A desk fan needs an impeller that blows forward, away from its motor. Sizes in mm, z forward from the motor's mounting face.

- Shaft: 3 diameter, ending at z=31, with a flat over the last 16 that leaves 2.5.
- Behind: screw heads up to z=4.9 within radius 15.3; a motor cup up to z=2.5 within radius 26; beyond that, out to radius 76, nothing in front of z=-6.
- Around: a duct of radius 77, from z=20 forward. In front: fixed spokes from z=37.
- Speed: 1,900 rpm, clockwise seen from the front, with about 4.3 W into the motor.
- Flow: at least 2 m³/min.
- The guard comes off by hand, so tips must stay under 15 m/s and edges must not cut.
- It goes on without screws and can be pulled off for service.
- 200,000 a year.

At 1,900 rpm the 15 m/s limit allows a radius of 75 mm. I take 74, which gives 14.7 m/s and a 3 mm gap to the duct.

Three blades of 86° each leave 34° between them, so a two-part mould closes there without slides. They rise 23 mm at the hub and 35 mm at the tip, and steepen toward the trailing edge. Measured along the shaft, thickness falls from 2.2 mm at the hub to 1.4 mm at the tip; square to the surface, the steep trailing end of the root is only 1.4 mm thick. The exposed edges are rounded to 0.5 mm.

The material is polypropylene, which stretches over the shaft without cracking. A D-shaped bore, 0.08 mm under size, grips 14 mm of the shaft, and its flat takes the torque. The shaft's end meets the hub's front wall. The thrust points rearward and holds the impeller there.

The hub is a hollow cup of 20 mm radius with three inner ribs. It ends at z=5.5, 0.6 mm in front of the screw heads.

CAD program (FreeCAD, mm):

```python
"""Impeller. Pushed onto the shaft until the shaft's end meets the hub's face. Its thrust keeps it there, and it pulls off for cleaning.

z points forward, and z = 0 lies 24 in front of the motor's mounting face."""

from math import cos, radians, sin, tan
import FreeCAD as App
import Part
from FreeCAD import Vector

WALL = 2
DRAFT, SHUT_OFF = 0.6, 4  # degrees on walls, and where the mould's halves close on each other
MOTOR_Z = -24
SHAFT_D = 3
SHAFT_OUT = 31
SHAFT_FLAT = 2.5
SHAFT_GRIP = 0.08
BLADES, TIP_R, BLADE_HALF, BLADE_AT, LEADING_R, TRAILING_R = 3, 74, 43, 60, 12, 22
EDGE_R = 0.5  # with tips under 15 m/s, as IEC 60335-2-80 asks where the guard comes off by hand
HUB_R, HUB_BACK, HUB_FRONT, BLADE_BACK, SLEEVE_D, SLEEVE_L = 20, -18.5, 9, -30, 7, 15
ROOT_RISE, TIP_RISE, CAMBER, ROOT_T, TIP_T = 23, 35, 0.6, 2.2, 1.4  # camber: the trailing edge is this much steeper than the chord
SLOPE, SHUT_SLOPE = tan(radians(DRAFT)), tan(radians(SHUT_OFF))
Z = Vector(0, 0, 1)


def peg(at, d, tip, root, slope=SLOPE):
    """A boss or core pin along z: d across at its tip, widening by the draft toward its root."""
    way = 1 if root > tip else -1
    return Part.makeCone(d / 2, d / 2 + slope * abs(root - tip), abs(root - tip), Vector(*at, tip), Vector(0, 0, way))


def web(x0, x1, y0, y1, tip, root, slope=SLOPE):
    """A rib along z: the given rectangle at its tip, widening by the draft toward its root."""
    grow = slope * abs(root - tip)
    ends = [[(x0 - g, y0 - g, z), (x1 + g, y0 - g, z), (x1 + g, y1 + g, z), (x0 - g, y1 + g, z)] for g, z in ((0, tip), (grow, root))]
    return Part.makeLoft([Part.makePolygon([Vector(*p) for p in end + end[:1]]) for end in ends], True, True)


def polar(r, angle, z=0):
    return r * cos(radians(angle)), r * sin(radians(angle)), z


def blade_z(r, angle):
    """The blade's middle surface: a cambered helix that is steeper toward the trailing edge and reaches further back toward the tip."""
    rise = ROOT_RISE + (TIP_RISE - ROOT_RISE) * (r - HUB_R) / (TIP_R - HUB_R)
    chord = (BLADE_HALF - angle) / (2 * BLADE_HALF)  # 0 at the trailing edge, 1 at the leading edge
    return HUB_FRONT - 1.5 - rise * chord * (1 + CAMBER * (1 - chord))


def blade_sections(r0, r1, half, below, above):
    """Radial sections along one blade, to `half` degrees each way; below and above give the heights at a radius from that of its middle surface."""
    return [Part.makePolygon([Vector(*polar(r, a, side(r, blade_z(r, a)))) for r, side in ((r0, below), (r1, below), (r1, above), (r0, above), (r0, below))])
            for a in [half * k / 4 for k in range(-4, 5)]]


def behind_blades():
    """The room behind each blade, which widens toward the rear."""
    floor, half = BLADE_BACK - 4, BLADE_HALF + 2
    room = Part.makeLoft(blade_sections(HUB_R - 1, TIP_R + 10, half + 11, lambda r, z: floor, lambda r, z: z), True, False, False, 8)
    room = room.common(peg((0, 0), 2 * TIP_R + 6, HUB_FRONT + 6, floor + 1, SHUT_SLOPE))
    for s in (1, -1):
        side = Part.makeBox(400, 400, 200, Vector(-200, -200, -200))
        normal = Vector(*polar(1, s * (half + 90), SHUT_SLOPE))
        side.Placement = App.Placement(Vector(0, 0, blade_z(HUB_R, s * half) + 1), App.Rotation(Z, normal))
        room = room.common(side)
    return [room.rotated(Vector(), Z, BLADE_AT + 360 / BLADES * k) for k in range(BLADES)]


half_t = lambda r: (ROOT_T if r < HUB_R else TIP_T) / 2
floor, height = MOTOR_Z + SHAFT_OUT, HUB_FRONT - HUB_BACK

tip_start, tip_mid, tip_end = [Vector(*polar(TIP_R, a, BLADE_BACK)) for a in (-BLADE_HALF, 0, BLADE_HALF)]
root_end, root_start = [Vector(*polar(HUB_R / 2, a, BLADE_BACK)) for a in (BLADE_HALF, -BLADE_HALF)]
outline = Part.Wire([
    Part.Arc(tip_start, tip_mid, tip_end).toShape(),
    Part.LineSegment(tip_end, root_end).toShape(),
    Part.LineSegment(root_end, root_start).toShape(),
    Part.LineSegment(root_start, tip_start).toShape(),
])
blade = Part.Face(outline).extrude(Vector(0, 0, HUB_FRONT - BLADE_BACK))
blade = blade.makeFillet(LEADING_R, [min(blade.Edges, key=lambda e: e.CenterOfMass.y)])
blade = blade.makeFillet(TRAILING_R, [max(blade.Edges, key=lambda e: e.CenterOfMass.y)])
blade = blade.common(
    Part.makeLoft(blade_sections(HUB_R - 1.2, TIP_R + 2, BLADE_HALF + 3, lambda r, z: z - half_t(r), lambda r, z: z + half_t(r)), True, False, False, 8)
)
faces = sorted(blade.Faces, key=lambda f: f.Area)[-2:]
blade = blade.makeFillet(EDGE_R, [e for f in faces for e in f.Edges if e.CenterOfMass.x > HUB_R])

impeller = peg((0, 0), 2 * HUB_R + 0.1, HUB_FRONT, HUB_BACK, 2 * SLOPE)
for room in behind_blades():
    impeller = impeller.cut(room)
impeller = impeller.fuse(peg((0, 0), 2 * (HUB_R - 2 * SLOPE * height), HUB_BACK, HUB_FRONT - 0.5, 2 * SLOPE))
for k in range(BLADES):
    impeller = impeller.fuse(blade.rotated(Vector(), Z, BLADE_AT + 360 / BLADES * k))
impeller = impeller.cut(peg((0, 0), 2 * (HUB_R - WALL - 0.2), floor, HUB_BACK))
impeller = impeller.fuse(peg((0, 0), SLEEVE_D, floor - SLEEVE_L, HUB_FRONT - 1))
rib = web(SLEEVE_D / 2 - 0.5, HUB_R - 1.2, -0.5, 0.5, floor - SLEEVE_L + 2, HUB_FRONT - 1)
for k in range(BLADES):
    impeller = impeller.fuse(rib.rotated(Vector(), Z, 360 / BLADES * k))

# D bore for the motor's 3 mm shaft with its 2.5 flat
bore = Part.makeCylinder((SHAFT_D - SHAFT_GRIP) / 2, SLEEVE_L, Vector(0, 0, floor - SLEEVE_L))
bore = bore.cut(Part.makeBox(SHAFT_D, SHAFT_D, SLEEVE_L, Vector(SHAFT_FLAT - SHAFT_D / 2, -SHAFT_D / 2, floor - SLEEVE_L)))
impeller = impeller.cut(bore)
impeller = impeller.cut(peg((0, 0), SHAFT_D - 1.2, floor - SLEEVE_L + 1.5, floor - SLEEVE_L, 0.7))  # lead-in

result = impeller.removeSplitter()
Part.show(result)
```
